Holds a ring of range sensors above a drone's batteries, so that they see all round. Heights are from the floor of the lower socket.

- Lower socket: 20.4 mm bore, 38 mm deep, with an M3 cross screw at 31 mm.
- Upper socket, on the sensors: 20.4 mm bore, 22 mm deep. Its closed end is at 218.3 mm, and its M3 cross screw at 201.3 mm, parallel to the lower one.
- Load: the sensors weigh about 0.15 kg; a knock gives 50 N sideways at the top.
- The sensors must not sway in flight.
- Outdoors, in disinfectant mist. 50 a year.

The sockets settle the diameter and the length, which leaves wall and material to the load. A 20 × 1 mm tube of 6061-T6 is a stock size. Where it leaves the lower socket, the knock bends it with 50 N × 180 mm = 9 N·m, or 33 MPa on a section modulus of 270 mm³. It gives about 0.5 mm at the top. Strength would allow a thinner wall, but the stiffness keeps the tube itself steady.

The sockets are looser than the tube is soft. Fitted dry, its 0.4 mm of play over the lower socket's 38 mm would let the top rock about 2 mm each way, and the cross screws, with play in their own holes, can't be relied on to stop that. The tube is therefore set into both sockets with epoxy that fills the gap of 0.2 mm all round, with the screws in place and the tube held upright while it hardens. The screws keep the tube from pulling out, so the epoxy has only to fill the gap. Tube and sockets are then one piece, and are replaced together.

The tube is sawn to 218.3 mm, cross-drilled 3.4 mm at both screws, and anodised against the disinfectant. Both holes go through in the same direction, so one clamping does for them. They lie inside the sockets. Even if the lower one saw the full moment, the tube would bear about 45 MPa there.

The part in CadQuery (millimetres):

```python
"""Mast."""

import cadquery as cq

CLEAR = {2: 2.4, 2.5: 2.9, 3: 3.4, 4: 4.5, 5: 5.3}
SHEET = 1.5
ROOF_SHEET = 1.2
BELLY_Z = 503
HUB_GAP = 41
FLOOR_Z = BELLY_Z + SHEET
ROOF_Z = FLOOR_Z + HUB_GAP
TOP_Z = ROOF_Z + ROOF_SHEET
MAST_D, MAST_WALL, MAST_TOP, MAST_PINS = 20, 1, 769, (31, 17)  # cross screws, from its lower and its upper end

MAST_SEAT = 4
MAST_L = MAST_TOP - TOP_Z - MAST_SEAT
MAST_BOLT_HOLES = [MAST_PINS[0], MAST_L - MAST_PINS[1]]
d = MAST_D
wall = MAST_WALL
length = MAST_L
cross_holes = MAST_BOLT_HOLES

# both ends are set in epoxy, which takes up the sockets' play
tube = cq.Workplane("XY").circle(d / 2).circle(d / 2 - wall).extrude(length)
bores = (
    cq.Workplane("YZ")
    .pushPoints([(0, z) for z in cross_holes])
    .circle(CLEAR[3] / 2)
    .extrude(d, both=True)
)

result = tube.cut(bores)
```
